Three 50 mL conical tubes, for rinse liquid, sample and washing, hang side by side on the front of a laboratory instrument.
- Tubes: body 29.3 mm across; cap 35 mm across and 13 mm tall; 115 mm long overall. A full one weighs about 64 g. Each hangs by its cap and is lifted straight out by hand.
- The upright front panel has two M4 threads at one height, 36 mm apart. Datum: midway between them.
- Room sideways: a pump's faceplate begins 66 mm to one side. On the other, nothing may stand out past the cabinet's side, 54 mm away.
- Users reach past it to the pump's fittings.
- Salty buffer, 1 M sodium hydroxide and 20% ethanol drip on it; it is wiped with ethanol.
- Quantity: 600 a year, with no mould.

The caps decide the layout. They are 35 mm across, so I space the holes 36 mm apart, which leaves 1 mm between caps and makes the holder 108 mm wide. That just reaches the cabinet's side. Holes of 30.5 mm let the bodies through with 1.2 mm of play and leave the caps a ledge of 2.25 mm all round.

The tubes hang 29 mm out from the panel. A cap's back is then 11.5 mm away from it and clears the screw heads on the 20 mm upright flange.

A folded angle needs no mould: the blank is laser-cut from 3 mm aluminium 5052 and bent once. The load is small. Three full tubes weigh 1.9 N, and 1.9 × 29 / (108 × 3² / 6) gives 0.3 MPa at the bend.

Aluminium won't rust if salty drips get under the powder coat, but hydroxide attacks it and must be wiped off. The front corners are rounded to 15 mm and the edges tumbled, since hands pass them.

CAD program (OpenSCAD, mm):

```openscad
// Tube holder. Origin: on the panel's face, 13 mm below the midpoint between the two threads,
// level with the sheet's underside. y points out from the panel, z up.

$fn = 96;

HOLDER = [108, 52, 20];
TUBE_HOLE = 30.5;
TUBE_OUT = 29;
TUBE_PITCH = 36;
HOLDER_SCREWS = [-TUBE_PITCH / 2, TUBE_PITCH / 2];
HOLDER_SCREW_Z = 13;
HOLDER_T = 3;
HOLDER_SCREW_HOLE = 4.5;
CORNER_R = 15;
BEND_R = 1.5 * HOLDER_T;  // inside of the bend
eps = 0.01;

w = HOLDER[0];
reach = HOLDER[1];
h = HOLDER[2];
bend = BEND_R + HOLDER_T;  // outside of the bend, where the flat sheet starts


function arc(c, r, a0, a1, n = 24) =
    [for (i = [0:n]) let (a = a0 + (a1 - a0) * i / n) c + r * [cos(a), sin(a)]];


module outline() {
    difference() {
        hull() {
            translate([-w / 2, bend]) square([w, 1]);
            for (s = [-1, 1])
                translate([s * (w / 2 - CORNER_R), reach - CORNER_R]) circle(CORNER_R);
        }
        for (i = [-1:1])
            translate([i * TUBE_PITCH, TUBE_OUT]) circle(d = TUBE_HOLE);
    }
}


// Flange bent up from the sheet; its outer face lies at y = 0.
module flange() {
    rotate([90, 0, 90])
        linear_extrude(w, center = true)
            polygon(concat(
                arc([bend, bend], bend, 180, 270),
                [[bend + 1, 0], [bend + 1, HOLDER_T]],  // runs into the sheet
                arc([bend, bend], BEND_R, 270, 180),
                [[HOLDER_T, h], [0, h]]
            ));
}


difference() {
    union() {
        linear_extrude(HOLDER_T) outline();
        flange();
    }
    for (x = HOLDER_SCREWS)
        translate([x, -eps, HOLDER_SCREW_Z])
            rotate([-90, 0, 0])
                cylinder(d = HOLDER_SCREW_HOLE, h = HOLDER_T + 2 * eps);
}
```
